- Closes either end of a small robot's box-shaped body and takes the knocks of table legs that pass between the wheels: 16 kg at 0.35 m/s, about 1 J.
- Datum: centre of the cover's outer face; depths run back into the body.
- Slides over two side rails, 36 mm high and 140 mm apart outside, whose full-height ends lie 9 mm deep. Between them and the face only a web 26 mm high continues; it ends 2.5 mm deep, with its corners cut by 2.5 mm.
- M3 threads in the rails, above and below, 13.5 mm deep and 62 mm either side of centre.
- Top and bottom plates, 2 mm thick, end 17.5 mm deep. Their outer faces are 40 mm apart, and loads may lie across the joint.
- At one end of the robot it also carries a push switch and a charging jack, both with M8 threaded necks and 10 mm flanges. The switch's button stands 4 mm off the face.
- Users add sensors with M3 screws and brackets with servo horns (four screws on a 14 mm circle).
- Dry use. 4,000 needed yearly.

One part should serve both ends, so I make it symmetrical top to bottom and give the face holes that suit users and panel parts alike. Three 8.2 mm bores, 42 mm apart, each have four 3.2 mm holes on a 14 mm circle. A bore clears either a servo horn's centre or an M8 neck.

It is 2 mm aluminium 5052-H32, laser-cut and folded four times by 45°. The two 7.5 mm bevels take away the sharp edges that would meet furniture, and rows of 3.2 mm holes in strips and bevels are meant for sensors. An M3 thread measures up to 2.98 mm, so 3 mm holes, here or on the face, would give it no sure clearance. At 3.2 mm they clear it, and still leave 1.3 mm of metal beside the bores. Resistance to the 1 J knock is still to be tested. With the switch in the middle bore, a leg strikes its button 4 mm before it reaches the cover, and can turn the robot off or break the switch. So I ask the switch's designer to add a guard at that end: a hoop of 1.5 mm stainless steel, 24 mm wide, that stands 6 mm off the face above and below the button and has a 15 mm opening for the finger. Its ends lie on the bevels, each held at the middle hole by an M3 x 8 button-head screw and a locking nut, and must stay within the cover's height, as loads may lie there. Until it is fitted the switch remains exposed, and the guard has to be tested with the same 1 J.

Inside it is 36.3 mm high, so it slides over the 36 mm rails, and the lower screws draw the play shut. The screw holes are drilled and countersunk after bending to match the rails. The strips end 17.2 mm deep, 0.3 mm short of the plates. That leaves only 0.6 mm of metal outside each countersink at the surface, which the jig has to respect.

The model, in FreeCAD, without the guard, which is a piece of its own:

```python
"""End cover. The outer face lies on x = 0; the lower half mirrors the upper"""

import math
import FreeCAD as App
import Part
from FreeCAD import Vector

BODY_L = 200
BODY_H = 40
SHEET = 2
BEND_R = 2  # inside radius of all bends
PLATE_L, PLATE_W = 165, 139  # deck and floor plate; the end covers are as wide
SEAM = 0.3  # between a plate and an end cover
SCREW_Y = 62
COVER_SCREW_X = 86.5
M3_CLEAR = 3.4
M3_SINK = 6.2
SMALL_HOLE = 3.2  # clears M3, for the user's fittings and the switch's guard
HORN_BORE, HORN_CIRCLE = 8.2, 14  # standard servo horn; the bore also passes an M8 panel bush
COVER_DEPTH = (BODY_L - PLATE_L) / 2 - SEAM
COVER_BEVEL = 7.5
COVER_PLAY = 0.3  # to slide over the rails; it lies below them
COVER_H = BODY_H + COVER_PLAY
COVER_PITCH, COVER_HOLES = 15, 7
COVER_HORN_Y, COVER_SINGLE_Y = 42, 18.5


def hole(diameter, point, outward):
    """Cutter through one sheet, from 1 mm outside it to 1 mm inside"""
    return Part.makeCylinder(diameter / 2, SHEET + 2, point + outward, -outward)


def horn_pattern(y):
    out = Vector(1, 0, 0)
    r = HORN_CIRCLE / 2
    holes = [hole(HORN_BORE, Vector(0, y, 0), out)]
    for dy, dz in ((r, 0), (0, r), (-r, 0), (0, -r)):
        holes.append(hole(SMALL_HOLE, Vector(0, y + dy, dz), out))
    return holes


STRIP_HOLE_X = COVER_SCREW_X - BODY_L / 2
STRIP_HOLES_Y = [(k - (COVER_HOLES - 1) / 2) * COVER_PITCH for k in range(COVER_HOLES)]
BEVEL_HOLES_Y = [-SCREW_Y, *STRIP_HOLES_Y, SCREW_Y]


def cover_face_holes():
    holes = []
    for y in (-COVER_HORN_Y, 0, COVER_HORN_Y):
        holes += horn_pattern(y)
    for y in (-COVER_SINGLE_Y, COVER_SINGLE_Y):
        holes.append(hole(SMALL_HOLE, Vector(0, y, 0), Vector(1, 0, 0)))
    return holes


def outline(inset):
    """Bevelled block with rounded bends, inset from the outside of the cover"""
    back, front = -COVER_DEPTH - inset, -inset
    top = COVER_H / 2 - inset
    bevel = COVER_BEVEL - inset * (1 - math.tan(math.radians(22.5)))
    corners = [
        (back, -top),
        (front - bevel, -top),
        (front, -top + bevel),
        (front, top - bevel),
        (front - bevel, top),
        (back, top),
        (back, -top),
    ]
    profile = Part.makePolygon([Vector(x, -PLATE_W / 2, z) for x, z in corners])
    block = Part.Face(profile).extrude(Vector(0, PLATE_W, 0))
    bends = [e for e in block.Edges if e.BoundBox.YLength > 1 and e.CenterOfMass.x > back + 1]
    return block.makeFillet(BEND_R + SHEET - inset, bends)


cover = outline(0).cut(outline(SHEET))

holes = cover_face_holes()
for y in STRIP_HOLES_Y:
    holes.append(Part.makeCylinder(SMALL_HOLE / 2, COVER_H + 2, Vector(STRIP_HOLE_X, y, -COVER_H / 2 - 1)))
for side in (1, -1):
    out = Vector(1, 0, side).normalize()
    for y in BEVEL_HOLES_Y:
        holes.append(hole(SMALL_HOLE, Vector(-COVER_BEVEL / 2, y, side * (COVER_H - COVER_BEVEL) / 2), out))
    out = Vector(0, 0, side)
    for y in (-SCREW_Y, SCREW_Y):
        point = Vector(STRIP_HOLE_X, y, side * COVER_H / 2)
        sink = Part.makeCone(M3_SINK / 2, 0, M3_SINK / 2, point, -out)  # 90 degrees
        holes.append(sink.fuse(hole(M3_CLEAR, point, out)))

result = cover.cut(holes).removeSplitter()
Part.show(result)
```
